Design the upright shaft that carries a worm gearbox's torque down through a 15 mm plate to a pinion, which turns a slewing ring on a sheet-lifting attachment. Heights count from the plate's top face. A plain bush of 35 mm bore fills the plate from −15 to 0. The pinion, bored 25 mm with a keyway for an 8 × 7 mm key, sits from −57 to −17. The gearbox's hollow output, with the same bore and keyway, reaches from 4 to 96 and rides on the shaft. Both must be held endways by 36 mm washers, each with one M8 countersunk screw. At starts the shaft passes 200 N m, and the teeth push sideways with 7.1 kN at −40, the middle of their mesh, as the ring's teeth reach from −63 to −23. It turns slowly and often reverses; 120 are needed a year.

Torque and a side push on an overhung pinion act together here, so the shaft is turned from tempered 42CrMo4. At the upper end of the pinion's keyseat, 21.5 mm from the push, bending gives 122 MPa and torsion 72 MPa, together about 174 MPa.

A 35 mm collar from −17 to 4 does three jobs: it runs in the bush, and its two shoulders locate the pinion below and the gearbox's sleeve above. The 25 mm ends stop at −56 and 95, 1 mm short of pinion and sleeve, so the washers clamp those parts and not the shaft. Each end is tapped M8, 17 mm deep.

The two keyseats are milled 4 mm deep on the same side, in one setting. The lower is 36 mm long, nearly the pinion's width: 16 kN on 28 × 3 mm of straight flank is 190 MPa. The upper is 70 mm long.

CAD program (FreeCAD, mm):

```python
"""Pinion shaft."""

import FreeCAD as App
import Part
from FreeCAD import Vector

TAP_DRILL = {3: 2.5, 4: 3.3, 5: 4.2, 6: 5, 8: 6.8, 10: 8.5, 16: 14}
PINION_W = 40
PINION_DROP = 57
REDUCER_Z = 50
SLEEVE_L = 92
SHAFT_D = 25
SHAFT_PLAY = 0.03
COLLAR_D = 35
SLEEVE_Z = REDUCER_Z - SLEEVE_L / 2
SHAFT_ENDS = (1 - PINION_DROP, SLEEVE_Z + SLEEVE_L - 1)
COLLAR = (PINION_W - PINION_DROP, SLEEVE_Z)
KEY_W = 8
KEY_H = 7
KEY_SEAT = 4
KEYS = ((36, PINION_W / 2 - PINION_DROP + 0.5), (70, REDUCER_Z))
END_THREAD = 17
END_DRILL = 21


def blind_tap(shape, size, place, direction, thread_depth, drill_depth):
    shape = shape.cut(Part.makeCylinder(size / 2, thread_depth, place, direction))
    return shape.cut(Part.makeCylinder(TAP_DRILL[size] / 2, drill_depth, place, direction))


def turned(profile):
    """The half section of a round piece, from (radius, z) corners."""
    points = [Vector(radius, 0, z) for radius, z in profile]
    return Part.Face(Part.makePolygon(points + points[:1]))


def key_slot(length, z):
    """A round-ended key seat along the shaft, open to +x."""
    x = SHAFT_D / 2 - KEY_SEAT
    w = KEY_W / 2
    low, high = z - length / 2, z + length / 2
    a, b = Vector(x, -w, low + w), Vector(x, w, low + w)
    c, d = Vector(x, w, high - w), Vector(x, -w, high - w)
    outline = Part.Wire([
        Part.Arc(a, Vector(x, 0, low), b).toShape(),
        Part.LineSegment(b, c).toShape(),
        Part.Arc(c, Vector(x, 0, high), d).toShape(),
        Part.LineSegment(d, a).toShape(),
    ])
    return Part.Face(outline).extrude(Vector(KEY_H, 0, 0))


r, collar, (low, high) = (SHAFT_D - SHAFT_PLAY) / 2, (COLLAR_D - SHAFT_PLAY) / 2, SHAFT_ENDS
shaft = turned([
    (0, low), (r - 1, low), (r, low + 1), (r, COLLAR[0]),
    (collar, COLLAR[0]), (collar, COLLAR[1] - 1), (collar - 1, COLLAR[1]), (r, COLLAR[1]),
    (r, high - 1), (r - 1, high), (0, high),
]).revolve(Vector(0, 0, 0), Vector(0, 0, 1), 360)
for length, z in KEYS:
    shaft = shaft.cut(key_slot(length, z))
for z, way in ((low, -1), (high, 1)):
    shaft = blind_tap(shaft, 8, Vector(0, 0, z), Vector(0, 0, -way), END_THREAD, END_DRILL)

result = shaft
Part.show(result)
```
